This part brings 450 A of direct current from two M12 cable lugs to the underside of an electrolyzer's cell block, a plate 224 × 178 mm with corners cropped by 7, which is pressed on it with up to 500 kN. Measured from the block's centre, two 6 mm guide pins pass at (104, 60) and (−104, −45), and insulated rods of 26 mm stand at (−130, 0) and (−130, ±65); the lugs sit 50 mm apart, either side of y = 0, beyond an insulating tongue that ends at x = −170, and nothing may reach past x = −280. It works at up to 80 °C, fitters handle it, and 100 are needed a year.

The current must pass a rod that stands in its way, so that neck sets the section. Copper ETP 10 mm thick, with a tab 100 wide and a 30 mm rod hole, leaves 10 × 70 = 700 mm² there: 0.64 A/mm². The tab has 2 mm to the sleeves on either side, and the hole 2 mm round the middle one.

The body repeats the cell block's outline, so the whole face is backed. The tab ends at x = −255. Its two slots, 13.5 × 20, lie 32 mm from the end and let the lugs shift by 6.5 mm; they start 43 mm beyond the tongue.

The outline is laser-cut from plate, and the 6.2 mm guide holes are drilled for accuracy. All other edges are broken by 0.4 on both faces for the fitters' hands. The tab is tinned for the lugs.

CAD program (CadQuery, mm):

```python
"""Lower collector. The plus pole."""

import cadquery as cq

DEBURR = 0.4
ROD_X = 130
COLLECTOR_T, COLLECTOR_ROD_HOLE = 10, 30
TAB_W, TAB_REACH, TAB_CORNER = 100, 255, 4
TAB_SLOT_L, TAB_SLOT_W, TAB_SLOT_PITCH, TAB_SLOT_BACK = 20, 13.5, 50, 32  # for M12 lugs
CELL_L, CELL_W, CELL_CORNER = 224, 178, 7
GUIDE_HOLE = 6.2
GUIDES = [(104, 60), (-104, -45)]  # uneven, so that a layer fits one way only

# The tinned end of the collector, toward -x
tab = (
    cq.Workplane("XY")
    .box(TAB_REACH, TAB_W, COLLECTOR_T, centered=(False, True, False))
    .translate((-TAB_REACH, 0, 0))
    .edges("|Z and <X")
    .fillet(TAB_CORNER)
)

# The inner corners where the tab leaves the cell outline
neck = cq.selectors.BoxSelector(
    (-CELL_L / 2 - 1, -TAB_W / 2 - 1, -1),
    (-CELL_L / 2 + 1, TAB_W / 2 + 1, COLLECTOR_T + 1),
)

piece = (
    cq.Workplane("XY")
    .box(CELL_L, CELL_W, COLLECTOR_T, centered=(True, True, False))
    .edges("|Z")
    .chamfer(CELL_CORNER)
    .union(tab)
    .edges("|Z")
    .edges(neck)
    .fillet(TAB_CORNER)
)

# The middle rod passes through the neck
piece = (
    piece.faces(">Z")
    .workplane(origin=(0, 0, 0))
    .pushPoints([(-ROD_X, 0)])
    .hole(COLLECTOR_ROD_HOLE)
)

slots = (
    cq.Workplane("XY")
    .pushPoints([(TAB_SLOT_BACK - TAB_REACH, side * TAB_SLOT_PITCH / 2) for side in (-1, 1)])
    .slot2D(TAB_SLOT_L, TAB_SLOT_W)
    .extrude(COLLECTOR_T)
)
piece = piece.cut(slots)

# The guide holes come after the deburring and keep sharp edges
result = (
    piece.faces("<Z or >Z")
    .edges()
    .chamfer(DEBURR)
    .faces(">Z")
    .workplane(origin=(0, 0, 0))
    .pushPoints(GUIDES)
    .hole(GUIDE_HOLE)
)
```
